Design the rover's top cover, which is also its equipment floor. One a year; rain and dust.

Datum: centreline, y aft. The frame below is flat, 534 wide with 4 mm edge radii, from y = −50 to 1280. Side fittings start 15.5 below its top.

Frame threads: M5 at x ±257, y 200, 440, 760, 1100, 1225.

Screws passing through:
- six M8 on a 140 circle at y 47, first on x, round a 26 port
- M6 at x ±207, y 696, 724, 1136, 1164; also (240, 30)
- M4 at y −40, ±33 from x −182, 0, 182

Cable ports, 22: (±200, 600), (150, 75).

Boxes up to 7.5 kg need M4 fixings, unreachable from below:
- x −130, −26; y 161, 399
- x ±64; y 436, 594
- x −45, 165; y 766, 1094
- x −242, −138; y 786, 1074

A flat sheet would let water in along the rails, so this is one tray turned upside down: 1,330 mm long, with a flange folded down each side to 15 mm below the frame's top. It is cut by laser with all its holes but the ten for the M5 frame screws, then folded twice. Those ten end 3.75 mm from the bend, and a hole nearer than two thicknesses, 6 mm, is pulled out of round, so they are drilled after folding. 5052-H32 takes the 4 mm inside radius without cracking, and that radius follows the frame's edges.

Each flange stands 0.5 mm clear of the frame. Folding is not exact to a tenth, and a tight tray would not go on.

The sheet is 3 mm thick. That gives the 2.2 mm shank of a self-clinching M4 nut enough metal, so the sixteen box fixings are plain 5.4 mm holes for such nuts, and nobody has to hold a nut underneath. Mast and panel screws pass through clearance holes, which leaves the heavy loads to the frame.

CAD program (build123d, mm):

```python
"""Deck."""

import math
from build123d import *

DOWN = (0, 0, -1)
SIDES = (1, -1)
CLEAR = {2: 2.4, 3: 3.4, 4: 4.5, 5: 5.5, 6: 6.6, 8: 9.0}  # ISO 273 clearance holes
CLINCH = {3: (4.2, 1.4, 6.35, 1.5), 4: (5.4, 2.2, 7.9, 2), 6: (8.75, 2.2, 11.1, 4.1)}  # self-clinching nuts: hole, shank length, body, body height
BODY_W = 540
BODY_TOP = 799
PLATE_TOP = 784
NOSE_Y = -60
TAIL_Y = 1290
PAYLOAD_T = 10
BULKHEAD_T = 20
SKIN, SKIN_BEND = 3, 4
DECK_PLAY = 0.5  # between each of the deck's flanges and the frame
FRAME_X = BODY_W / 2 - SKIN
FRAME_FRONT = NOSE_Y + PAYLOAD_T + BULKHEAD_T
RAIL_W = 20
RAIL_X = FRAME_X - RAIL_W / 2
MAST_Y = 47
SUPPORT_YS = (710, 1150)
DECK_SCREWS = [(s * RAIL_X, y) for s in SIDES for y in (200, 440, 760, 1100, 1225)]
DECK_PORTS, DECK_PORT_D, MAST_PORT_D = [(-200, 600), (200, 600), (150, 75)], 22, 26  # under the mast, trunk and pan lead pass side by side
MODULE_XS = (-182, 0, 182)
MODULE_SCREW_X = 33
DECK_UNITS = {"Router": ((-78, 280), (150, 210, 46)), "Network switch": ((0, 515), (184, 130, 75)), "Radio": ((60, 930), (300, 300, 150)), "Video server": ((-190, 930), (150, 260, 135))}
WHIP_AT = (240, 30)
SUPPORT_X = 195
SUPPORT_FEET = [(12, s * 14) for s in SIDES]
MAST_FOOT_PCD = 140
HOLES = []  # hole table of what has been built, from which the shop's programs drill


def sin(a):
    return math.sin(math.radians(a))


def cos(a):
    return math.cos(math.radians(a))


def ring_of(pcd, n, z, start=0):
    return [(pcd / 2 * cos(start + 360 * k / n), pcd / 2 * sin(start + 360 * k / n), z) for k in range(n)]


def at_z(points, z):
    return [(x, y, z) for x, y in points]


def across(y):
    """The upright plane at y, with x and z as its axes; it extrudes toward -y."""
    return Plane.XZ.offset(-y)


def outline(points, plane=Plane.XY):
    """A closed outline; a third number rounds that corner."""
    with BuildSketch(plane) as sketch:
        with BuildLine():
            Polyline(*[p[:2] for p in points], close=True)
        make_face()
        for p in points:
            if len(p) > 2:
                fillet(sketch.vertices().sort_by_distance((*p[:2], 0))[0], p[2])
    return sketch.sketch


def sink(points, way, steps, **hole):
    """Takes a round form, given as (diameter, depth) steps, out of the part at each point."""
    edge = [(0, 0), *[(d / 2, z) for d, z in steps]]
    form = Solid.revolve(Face(Wire.make_polygon([(r, 0, z) for r, z in edge])), 360, Axis.Z)
    add([form.moved(Plane(p, z_dir=way).location) for p in points], mode=Mode.SUBTRACT)
    HOLES.extend(dict(at=tuple(p), way=tuple(way), **hole) for p in points)


def drill(points, way, d, depth, countersink=0, counterbore=None, blind=False):
    mouth = [(d, 0)]
    if countersink:
        mouth = [(countersink, 0), (d, (countersink - d) / 2)]
    if counterbore:
        mouth = [(counterbore[0], 0), counterbore, (d, counterbore[1])]
    sink(points, way, [*mouth, (d, depth), (0, depth + 0.3 * d * blind)], d=d, depth=depth, countersink=countersink, counterbore=counterbore, blind=blind)


def clear(points, way, m, depth, flush=False, counterbore=None):
    """Clearance holes for screws of size m; flush: countersunk for ISO 10642."""
    drill(points, way, CLEAR[m], depth, round(2.24 * m + 0.05, 2) * flush, counterbore)


def bent_strip(corners, t, r, plane):
    """The section of sheet, t thick, bent along its middle line with inside radius r."""
    middle = [Vector(*p) for p in corners]
    ways = [(b - a).normalized() for a, b in zip(middle, middle[1:])]
    skins = []
    for side in SIDES:
        skin = []
        for k, p in enumerate(middle):
            a, b = ways[max(k - 1, 0)], ways[min(k, len(ways) - 1)]
            q = p + Vector(-a.Y - b.Y, a.X + b.X) * (side * t / 2 / (1 + a.dot(b)))
            turn = a.cross(b).Z * side
            skin.append((q.X, q.Y, r if turn > 0 else r + t) if abs(turn) > 1e-6 else (q.X, q.Y))
        skins.append(skin)
    return outline(skins[0] + skins[1][::-1], plane)


MODULE_SCREWS = [(x + s * MODULE_SCREW_X, FRAME_FRONT - BULKHEAD_T / 2) for x in MODULE_XS for s in SIDES]
SUPPORT_SCREWS = [(s * (SUPPORT_X + x), y0 + y) for s in SIDES for y0 in SUPPORT_YS for x, y in SUPPORT_FEET]
MAST_SCREWS = [(x, MAST_Y + y) for x, y, _ in ring_of(MAST_FOOT_PCD, 6, 0)]


def unit_screws(at, size):
    """A bought box stands on a flange at each end."""
    return [(at[0] + a * round(0.35 * size[0]), at[1] + b * (size[1] / 2 + 14)) for a in SIDES for b in SIDES]


DECK_NUTS = [p for unit in DECK_UNITS.values() for p in unit_screws(*unit)]
DECK_LINE = [(s * (FRAME_X + DECK_PLAY + SKIN / 2), z) for s, z in ((-1, PLATE_TOP - BODY_TOP), (-1, SKIN / 2), (1, SKIN / 2), (1, PLATE_TOP - BODY_TOP))]

with BuildPart() as deck:  # x and y as in the brief; z = 0 is the frame's top, on which the sheet lies
    extrude(bent_strip(DECK_LINE, SKIN, SKIN_BEND, across(TAIL_Y - PAYLOAD_T)), TAIL_Y - NOSE_Y - 2 * PAYLOAD_T)
    for points, m in ((DECK_SCREWS, 5), (SUPPORT_SCREWS + [WHIP_AT], 6), (MAST_SCREWS, 8), (MODULE_SCREWS, 4)):
        clear(at_z(points, SKIN), DOWN, m, SKIN)
    drill(at_z(DECK_PORTS, SKIN), DOWN, DECK_PORT_D, SKIN)
    drill([(0, MAST_Y, SKIN)], DOWN, MAST_PORT_D, SKIN)
    drill(at_z(DECK_NUTS, SKIN), DOWN, CLINCH[4][0], SKIN)

result = deck.part
```
